This port side wall of a 25 kg underwater vehicle carries half its weight (125 N) by one hand, and 40 are needed a year. Measured from mid-length (bow negative) and the ground, M5 screws join it to a deck at height 332.5 mm (at −211, −119, 13, 68, 155), cross frames at −211 and 68 (heights 67, 102, 273) and a crossbar at 212 (heights 283, 314); 5 mm pins locate the deck at −165 and 112, the frames at height 84.5 and the crossbar at 298.5; M4 screws hold lamps at −276 (heights 319 and 54, each ±18) and a lift thruster at −77 and −29 (heights 294, 307). Thrusters 97 mm across at −256 and 143, height 178, their mouths turned 45 degrees outward and toward mid-length, reach into this wall's thickness, 12 mm with their ducts and the full 15 mm with their nose cones, and need open water beside them, a battery latch at −145, height 69, is worked from outside, and the room is 720 x 430 mm.

HDPE barely weighs anything in water and doesn't corrode, and 15 mm sheet is routed without tooling.

The hand goes through a slot 100 x 36 mm, under a bar 24 mm high. With 125 N at mid-span the rounded bar sees 125 x 100 / 4 / 1300 = 2.4 MPa, which is little for HDPE.

Just inside the slot the lift thruster's duct opens upward, and its blades turn about 20 mm below the slot and 16 mm inside the plate, where fingers can reach them. A plain plate would give no warning, so "MAIN SWITCH OFF BEFORE LIFTING" is engraved below the slot, 1 mm deep in letters 6.3 mm high. Its two lines stand in the 36 mm of flat plate between the lift thruster's screw heads and the window below. That switch cuts every thruster. The words only warn: with the switch on, fingers still reach the blades. The starboard plate mirrors this one and has the same slot, so its designer is asked for the same words, cut to read forwards.

Bays 140 mm high open the plate beside both thrusters, and diagonals between them keep it stiff. An arch 87 mm high, from −197 to 53, leaves two feet and lets a hand reach the latch.

M5 heads sink 6.5 mm from outside and leave 8.5 mm of plate under them. The pins enter blind seats 9 mm deep in the inner face, so the outside stays closed there. All rims are rounded to 4 mm for hands and cables.

The model, in CadQuery:

```python
"""Port plate, lying on its inner face: x runs aft from mid-length and y up from the ground (Y and Z in the names below), z outward."""

import math
import cadquery as cq

LENGTH = 650
HEIGHT = 375
PLATE = 15
END_Y = LENGTH / 2
SIDE_EDGE_R = 4
CORNER_R, RIM, VALLEY_Z, ARCH_Z = 50, 24, 343, 87
MID_Y = -53  # hand grips and lift thrusters
FRONT_FRAME_Y, MID_FRAME_Y, CROSSBAR_Y = -211, 68, 212
DECK_Z = 325
DECK_SCREW_Y = (FRONT_FRAME_Y, MID_Y - 66, MID_Y + 66, MID_FRAME_Y, 155)
FRAME_SCREW_Z, CROSSBAR_SCREW_Z = (67, 102, 273), (283, 314)
FRAME_SCREW_SINK = 6.5
PEG_D = 5
PEG_OUT = 8
FRAME_PEG_Z = 84.5
DECK_PEG_Y = (-165, 112)
CROSSBAR_PEG_Z = 298.5
BAY_LOW_Z, BAY_HIGH_Z = 110, 250
BAY_R = (BAY_HIGH_Z - BAY_LOW_Z) / 2
SLOT_LOW_Z, SLOT_HIGH_Z, FOOT_LOW_Z, FOOT_HIGH_Z = 283, HEIGHT - RIM, 22, 89
POST_FRONT_Y, POST_REAR_Y, LAMP_SLOT_Y = 201, 225, (-222, -262)
SIDE_OUTLINE = [(-END_Y, 0, CORNER_R), (-197, 0, 8), (-197, ARCH_Z, 10), (53, ARCH_Z, 10), (53, 0, 8), (END_Y, 0, CORNER_R),
                (END_Y, HEIGHT, CORNER_R), (136, HEIGHT, 8), (130, VALLEY_Z, 8), (MID_Y + 76, VALLEY_Z, 8), (MID_Y + 65, HEIGHT, 10),
                (MID_Y - 65, HEIGHT, 10), (MID_Y - 76, VALLEY_Z, 8), (-198, VALLEY_Z, 8), (-204, HEIGHT, 8), (-END_Y, HEIGHT, CORNER_R)]
SIDE_WINDOWS = [
    [(-304, BAY_LOW_Z, BAY_R), (-214, BAY_LOW_Z, 20), (-102, 182, 8), (-198, BAY_HIGH_Z, 20), (-304, BAY_HIGH_Z, BAY_R)],  # front bay
    [(POST_FRONT_Y, BAY_LOW_Z, BAY_R), (POST_FRONT_Y, BAY_HIGH_Z, BAY_R), (50, BAY_HIGH_Z, 20), (-44, 182, 8), (68, BAY_LOW_Z, 20)],  # rear bay
    [(6, BAY_HIGH_Z, 10), (-152, BAY_HIGH_Z, 10), (-73, 195, 8)],  # truss, above
    [(22, BAY_LOW_Z, 8), (-71, 171, 8), (-162, BAY_LOW_Z, 8)],  # truss, below
    [(LAMP_SLOT_Y[0], SLOT_LOW_Z, 8), (LAMP_SLOT_Y[0], SLOT_HIGH_Z - 2, 8), (LAMP_SLOT_Y[1], SLOT_HIGH_Z - 2, 8), (LAMP_SLOT_Y[1], SLOT_LOW_Z, 8)],
    [(LAMP_SLOT_Y[0], FOOT_LOW_Z, 8), (LAMP_SLOT_Y[0], FOOT_HIGH_Z + 2, 8), (LAMP_SLOT_Y[1], FOOT_HIGH_Z, 12), (LAMP_SLOT_Y[1], FOOT_LOW_Z, 8)],
    [(MID_Y + 50, 315, 8), (MID_Y + 50, SLOT_HIGH_Z, 8), (MID_Y - 50, SLOT_HIGH_Z, 8), (MID_Y - 50, 315, 8)],  # hand slot
    [(82, SLOT_LOW_Z, 8), (POST_FRONT_Y, SLOT_LOW_Z, 8), (POST_FRONT_Y, SLOT_HIGH_Z, 8), (168, SLOT_HIGH_Z, 8), (168, 322, 6), (82, 322, 8)],
    [(POST_REAR_Y, SLOT_LOW_Z, 8), (END_Y - RIM, SLOT_LOW_Z, 8), (END_Y - RIM, SLOT_HIGH_Z, CORNER_R - RIM), (POST_REAR_Y, SLOT_HIGH_Z, 8)],
    [(POST_REAR_Y, BAY_LOW_Z, 8), (END_Y - RIM, BAY_LOW_Z, 8), (END_Y - RIM, BAY_HIGH_Z, 8), (POST_REAR_Y, BAY_HIGH_Z, 8)],
    [(POST_REAR_Y, FOOT_LOW_Z, 8), (END_Y - RIM, FOOT_LOW_Z, CORNER_R - RIM), (END_Y - RIM, FOOT_HIGH_Z, 8), (POST_REAR_Y, FOOT_HIGH_Z, 8)],
    [(81, FOOT_LOW_Z, 8), (POST_FRONT_Y, FOOT_LOW_Z, 8), (POST_FRONT_Y, FOOT_HIGH_Z, 8), (81, FOOT_HIGH_Z, 8)]]
BRACKET_SCREW_Z = (307, 294)
BRACKET_SCREW_Y = (-24, 24)
LAMP_Z = (319, 54)
CLAMP_Y = -276
CLAMP_BOLT_Z = (-18, 18)
CLEAR = {2: 2.2, 2.5: 2.9, 3: 3.4, 4: 4.5, 5: 5.5, 8: 8.5}
WASHER = {4: (9, 0.8), 5: (10, 1)}  # captive on the M5 screws, while the M4 screws in this plate have none: across, thick


def blend(before, corner, after, radius):
    """Start, middle and end of the arc that rounds a corner."""
    a, b = (before - corner).normalized(), (after - corner).normalized()
    half = a.getAngle(b) / 2
    reach = radius / math.tan(half)
    return corner + a * reach, corner + (a + b).normalized() * (radius / math.sin(half) - radius), corner + b * reach


def outline(corners):
    """A closed wire through corners (u, v, radius)."""
    points = [cq.Vector(u, v, 0) for u, v, _ in corners]
    turns = [blend(points[k - 1], p, points[(k + 1) % len(points)], corners[k][2]) for k, p in enumerate(points)]
    edges = []
    for k, (start, middle, end) in enumerate(turns):
        if (start - turns[k - 1][2]).Length > 1e-6:
            edges.append(cq.Edge.makeLine(turns[k - 1][2], start))
        edges.append(cq.Edge.makeThreePointArc(start, middle, end))
    return cq.Wire.assembleEdges(edges)


def washer_seat(d):
    return WASHER[d][0] + 0.5


SIDE_FRAME_HOLES = ([(y, DECK_Z + PLATE / 2) for y in DECK_SCREW_Y] + [(y, z) for y in (FRONT_FRAME_Y, MID_FRAME_Y) for z in FRAME_SCREW_Z]
                    + [(CROSSBAR_Y, z) for z in CROSSBAR_SCREW_Z])
SIDE_LAMP_HOLES = [(CLAMP_Y, z + dz) for z in LAMP_Z for dz in CLAMP_BOLT_Z]
SIDE_LIFT_HOLES = [(MID_Y + dy, z) for z in BRACKET_SCREW_Z for dy in BRACKET_SCREW_Y]
SIDE_PEG_HOLES = [(y, DECK_Z + PLATE / 2) for y in DECK_PEG_Y] + [(y, FRAME_PEG_Z) for y in (FRONT_FRAME_Y, MID_FRAME_Y)] + [(CROSSBAR_Y, CROSSBAR_PEG_Z)]
SMALL_SINK = 4
PEG_SEAT = (PEG_D + 0.1, PEG_OUT + 1)
WARNING = [("MAIN SWITCH OFF", 278), ("BEFORE LIFTING", 266)]  # the hand slot lies over the lift thruster's blades: each line and its height
WARNING_FONT, WARNING_DEPTH = 8.7, 1  # at this font size capitals are 6.3 mm high

plate = (
    cq.Workplane("XY")
    .newObject([outline(SIDE_OUTLINE)] + [outline(window) for window in SIDE_WINDOWS])
    .toPending()
    .extrude(PLATE)
    .faces("<Z or >Z")
    .edges()
    .fillet(SIDE_EDGE_R)
)

outer_face = cq.Workplane("XY", origin=(0, 0, PLATE))
plate = (
    plate.copyWorkplane(outer_face)
    .pushPoints(SIDE_FRAME_HOLES)
    .cboreHole(CLEAR[5], washer_seat(5), FRAME_SCREW_SINK)
)
plate = (
    plate.copyWorkplane(outer_face)
    .pushPoints(SIDE_LAMP_HOLES + SIDE_LIFT_HOLES)
    .cboreHole(CLEAR[4], 7.5, SMALL_SINK)
)

peg_d, peg_depth = PEG_SEAT
plate = plate.cut(cq.Workplane("XY").pushPoints(SIDE_PEG_HOLES).circle(peg_d / 2).extrude(peg_depth))

for words, z in WARNING:
    # the letters' outlines are joined into smooth curves before they are sunk
    letters = (
        cq.Workplane("XY", origin=(MID_Y, z, PLATE - WARNING_DEPTH))
        .text(words, WARNING_FONT, WARNING_DEPTH, combine=False, font="Arial", kind="bold")
        .faces(">Z")
        .clean()
        .extrude(-WARNING_DEPTH, combine=False)
    )
    plate = plate.cut(letters)

result = plate
```
